This part closes the side brush's gearbox in a floor robot and guides the brush's spindle down through the chassis. Datum: spindle axis and gearbox floor, z pointing down, mm.

- Case: open rim at z 9.7, walls 1.8. The rim wraps round circles of radius 18.1 at (0, 0), 17.7 at (20, 0), 13.9 at (26.4, 17.5) and 12.8 at (12.2, 16.2). It also wraps its 2.2 screws, with a radius of 2.5, at (9.5, −16.5), (37.5, 7.5), (16, 28).
- Two fixed 2 mm gear pins at (20, 0) and (26.4, 17.5) end at z 10.8 and need support.
- PA6 spindle: 8 across at z 9.6, tapering 0.55° a side, shoulder at z 27.3.
- Chassis: posts for 2.9 screws at (36, −14.5) and (43.5, 21), tops at z 11.5; floor at z 25 with a 12.2 hole for the spindle.

The brush turns at 140 rpm in dust and hair, with up to 0.15 N m. 500,000 a year.

The spindle runs directly in this part, so I mould it in acetal, a good partner for PA6, and save a bush.

The plate is 1.8 thick and follows the case's rim. A low lip enters the case to place the lid and keep out dust; it is left away over the large gear and round the screw bosses. Two 2.05 blind holes steady the gear pins. The last mesh loads its pin with 0.15 N m / 15.2 mm = 10 N.

A long boss guides the spindle from z 9.7 to z 27. Its bore tapers like the spindle, so the play stays at 0.15 all the way down. The long guide resists tilting when the brush's arms strike a table leg. Outside, the boss is about 12 across where it passes the chassis hole, so the chassis centres it. Three ribs brace it and stand on the chassis floor at z 25.

Two ears reach the chassis posts. Everything draws along the spindle, without slides.

The model, in CadQuery:

```python
"""Side brush lid. Its long boss carries the spindle down into the chassis.."""

import math
import cadquery as cq

DRAFT, FINE_DRAFT = 0.7, 0.55
WALL = 2.5
BOSS = 6
CLEAR = 3.2
SMALL_CLEAR = 2.5
UNDER = 10
FLOOR = UNDER + WALL
MOTOR_PINION, FIRST_WHEEL = (0.5, 12, 0.3), (0.5, 45, -0.3)
FIRST_PINION, SECOND_WHEEL = (0.6, 12, 0.3), (0.6, 50, -0.3)
SECOND_PINION = (0.8, 12, 0.3)
BRUSH_WHEEL = (0.8, 38, -0.3)
CASE_DEPTH = 9.7
CASE_WALL = 1.8
CASE_LID = 1.8
GEAR_PIN = 2
GEAR_PIN_LENGTH = 12
GEAR_PIN_SUNK = 1.2


def toward(start, length, angle):
    return start[0] + length * math.cos(math.radians(angle)), start[1] + length * math.sin(math.radians(angle))


def centres(a, b):
    return a[0] * (a[1] + b[1]) / 2


def tip(gear):
    return gear[0] * (gear[1] / 2 + 1 + gear[2])


BRUSH_CASE_Z = 37.5
BRUSH_SECOND = (centres(SECOND_PINION, BRUSH_WHEEL), 0)
BRUSH_FIRST = toward(BRUSH_SECOND, centres(FIRST_PINION, SECOND_WHEEL), 70)
BRUSH_MOTOR = toward(BRUSH_FIRST, centres(MOTOR_PINION, FIRST_WHEEL), 185)
BRUSH_SCREWS = [(9.5, -16.5), (37.5, 7.5), (16, 28)]
BRUSH_EARS = [(36, -14.5), (43.5, 21)]
SPINDLE = 8


def level(z):
    return cq.Workplane("XY", origin=(0, 0, z))


def hull(circles, z, grow=0):
    """The outline at z of a band drawn round circles (x, y, radius). A circle that shrinks away leaves a sharp corner."""
    circles = [(x, y, r + grow) for x, y, r in circles]
    turns = [math.radians(k / 4 + 0.1) for k in range(1440)]
    outer = [max(circles, key=lambda c: c[0] * math.cos(t) + c[1] * math.sin(t) + c[2]) for t in turns]
    ring = [c for k, c in enumerate(outer) if c != outer[k - 1]]
    pairs = list(zip(ring, ring[1:] + ring[:1]))
    normals = [math.degrees(math.atan2(b[1] - a[1], b[0] - a[0]) - math.acos((a[2] - b[2]) / math.dist(a[:2], b[:2]))) for a, b in pairs]
    corners = []
    for a, before, after in zip(ring, normals[-1:] + normals, normals):
        half = (after - before) % 360 / 2
        if a[2] > 0:
            corners.append([toward(a, a[2], t) for t in (before, before + half, after)])
        else:
            corners.append([toward(a, a[2] / math.cos(math.radians(half)), before + half)])
    outline = level(z).moveTo(*corners[-1][-1])
    for first, *arc in corners:
        outline = outline.lineTo(*first)
        if arc:
            outline = outline.threePointArc(*arc)
    return outline.close()


def hole_tool(d, z0, z1, draft=0, lead=0):
    """A round hole from its mouth at z0 up to z1, with a lead-in chamfer."""
    r = d / 2
    end = r - (z1 - z0) * math.tan(math.radians(draft))
    profile = [(0, z0), (r + lead, z0), (r, z0 + lead), (end, z1), (0, z1)]
    return cq.Workplane("XZ").polyline(profile).close().revolve(360, (0, 0), (0, 1))


def case_circle(gear, at):
    return (*at, tip(gear) + 0.5 + CASE_WALL)


BRUSH_PLAN = [case_circle(BRUSH_WHEEL, (0, 0)), case_circle(SECOND_WHEEL, BRUSH_SECOND), case_circle(FIRST_WHEEL, BRUSH_FIRST), (*BRUSH_MOTOR, 12.8), *[(*spot, 2.5) for spot in BRUSH_SCREWS]]

top, floor = CASE_DEPTH + CASE_LID, BRUSH_CASE_Z - FLOOR
gear_pins = [BRUSH_FIRST, BRUSH_SECOND]

# The lip goes into the case, on the side of the first gear only (x > 16).
# It keeps clear of the second gear and the screw bosses.
lip = (
    hull(BRUSH_PLAN, CASE_DEPTH - 0.5, -CASE_WALL - 0.15).extrude(1)
    .cut(hull(BRUSH_PLAN, 0, -CASE_WALL - 1.2).extrude(top))
    .cut(level(0).center(*BRUSH_SECOND).circle(tip(SECOND_WHEEL) + 1.5).extrude(top))
    .cut(level(0).pushPoints(BRUSH_SCREWS).circle((BOSS + 0.2) / 2).extrude(top))
    .intersect(level(0).center(41, 0).rect(50, 100).extrude(top))
)

# Plate with its ears
lid = hull(BRUSH_PLAN, CASE_DEPTH, -0.1).extrude(CASE_LID, taper=2)
for ear, gear in zip(BRUSH_EARS, (BRUSH_SECOND, BRUSH_FIRST)):
    lid = lid.union(hull([(*ear, 3.4), (*gear, 9)], CASE_DEPTH).extrude(CASE_LID))
lid = lid.union(lip)

# Gear pins and screws
for spot in gear_pins:
    lid = lid.union(level(top - 1).center(*spot).circle(5.5 / 2).extrude(1.6, taper=5))
pin_hole = hole_tool(GEAR_PIN + 0.05, CASE_DEPTH, GEAR_PIN_LENGTH - GEAR_PIN_SUNK + 0.2, lead=0.15)
for x, y in gear_pins:
    lid = lid.cut(pin_hole.translate((x, y, 0)))
lid = lid.cut(level(CASE_DEPTH).pushPoints(BRUSH_SCREWS).circle(SMALL_CLEAR / 2).extrude(CASE_LID))

# Spindle boss with three ribs
lid = lid.union(level(top - 1).circle(12.3 / 2).extrude(floor + 2 - (top - 1), taper=FINE_DRAFT))
rib = level(top - 1).center(7, 0).rect(4, 1.4).extrude(floor - (top - 1), taper=DRAFT)
for angle in (0, 120, 240):
    lid = lid.union(rib.rotate((0, 0, 0), (0, 0, 1), angle))
lid = lid.cut(hole_tool(SPINDLE + 0.15, CASE_DEPTH, floor + 3, FINE_DRAFT, 0.3))

lid = lid.cut(level(CASE_DEPTH).pushPoints(BRUSH_EARS).circle(CLEAR / 2).extrude(CASE_LID))

result = lid
```
